Inside a vacuum interrupter, a thin flat end cap is brazed round a 22 mm copper stem and needs bracing against it, since a 100 N sideways push 131 mm above the cap tries to rock the bottle on its stem. Take the cap's inner face as datum: it can be brazed out to 49 mm across. The ceramic tube around it has a 60 mm bore, and its metal seam, at the datum, must be screened from the electric field at 125 kV. Metal at another voltage begins about 28 mm above the datum. A getter strip 10 x 4 mm will be spot welded on. No gas may stay trapped, and brazing is at 810 °C. We need 30,000 a year.

A cone ties a plate stiffly to a post, even in thin sheet. I use 0.8 mm 304L, which draws, brazes once nickelled and takes spot welds. A 45° slope runs from a foot 42 mm across up to a collar of 22.1 mm bore, with about 3 mm of straight length to braze on the stem. The whole cone is 14 mm high, and its slope has room for the getter.

Outside the foot the sheet lies flat on the cap for brazing, then turns up into a wall 55 mm across and 10 mm high. That leaves 2.5 mm to the ceramic and screens the seam behind it. The rim is curled in 240°, so its cut edge lies out of the field.

Two 3 mm holes through the slope let the space under the cone be pumped. The part is drawn as a closed cone, curled, opened at the collar and drilled.

CAD program (FreeCAD, mm):

```python
"""Stiffener."""

from math import cos, radians, sin, tan

import FreeCAD as App
import Part
from FreeCAD import Vector

STEM_D = 22
BRAZE_PLAY = 0.1
SHIELD_BEND, CURL_ANGLE = 2.5, 240  # bends and curls are mid-sheet radii
END_D, END_H, END_CURL = 55, 10, 1.5  # end shield
CONE_FOOT_D, CONE_H, CONE_T, CONE_ANGLE = 42, 14, 0.8, 45
CONE_BORE = STEM_D + BRAZE_PLAY
VENT_D, VENT_COUNT = 3, 2


def drawn(points, bend, curl, thickness):
    """A round sheet-metal shell about its mid-sheet line."""
    inner = shield_side(points, bend, curl, -thickness / 2)
    outer = shield_side(points, bend, curl, thickness / 2)
    start, end = [
        Part.makeLine(inner[i].Vertexes[i].Point, outer[i].Vertexes[i].Point)
        for i in (0, -1)
    ]
    profile = Part.Wire(inner + [end] + outer[::-1] + [start])
    return Part.Face(profile).revolve(Vector(0, 0, 0), Vector(0, 0, 1), 360)


def outward(start, end):
    """Unit vector square to a line, on the outside of the bends."""
    along = (end - start).normalize()
    return Vector(along.z, 0, -along.x)


def shield_side(points, bend, curl, offset):
    """One side of a shield's sheet, offset outwards from its mid-sheet line.

    All bends turn the same way; the last point is on the upright wall, where the curl starts.
    """
    arcs = []
    for before, corner, after in zip(points, points[1:], points[2:]):
        first, last = outward(before, corner), outward(corner, after)
        middle = (first + last).normalize()
        centre = corner - middle * (bend / middle.dot(first))
        arcs.append([centre + d * (bend + offset) for d in (first, middle, last)])

    centre = points[-1] - Vector(curl, 0, 0)
    angles = [radians(a) for a in (0, CURL_ANGLE / 2, CURL_ANGLE)]
    arcs.append([centre + Vector(cos(a), 0, sin(a)) * (curl + offset) for a in angles])

    edges = []
    start = points[0] + outward(points[0], points[1]) * offset
    for arc in arcs:
        edges += [Part.makeLine(start, arc[0]), Part.Arc(*arc).toShape()]
        start = arc[-1]
    return edges


def end_points(thickness):
    """An end shield: floor and wall."""
    floor, wall = thickness / 2, (END_D - thickness) / 2
    return [Vector(0, 0, floor), Vector(wall, 0, floor), Vector(wall, 0, END_H - END_CURL - floor)]


def cone_points():
    """The stiffener: collar, slope, and on as an end shield."""
    foot, collar, floor = CONE_FOOT_D / 2, (CONE_BORE + CONE_T) / 2, CONE_T / 2
    top = floor + (foot - collar) * tan(radians(CONE_ANGLE))
    return [
        Vector(collar, 0, CONE_H),
        Vector(collar, 0, top),
        Vector(foot, 0, floor),
    ] + end_points(CONE_T)[1:]


def vent(angle):
    """A cutter half way up the outside of the stiffener's slope, square to it."""
    top, foot = cone_points()[1:3]
    middle = (top + foot) * 0.5
    square = Vector(sin(radians(CONE_ANGLE)), 0, cos(radians(CONE_ANGLE)))
    height = 4 * CONE_T
    base = middle + square * (CONE_T / 2 - height / 2)
    cutter = Part.makeCylinder(VENT_D / 2, height, base, square)
    return cutter.rotated(Vector(0, 0, 0), Vector(0, 0, 1), angle)


cone = drawn(cone_points(), SHIELD_BEND, END_CURL, CONE_T)
for k in range(VENT_COUNT):
    cone = cone.cut(vent(360 * k / VENT_COUNT))

result = cone
Part.show(result)
```
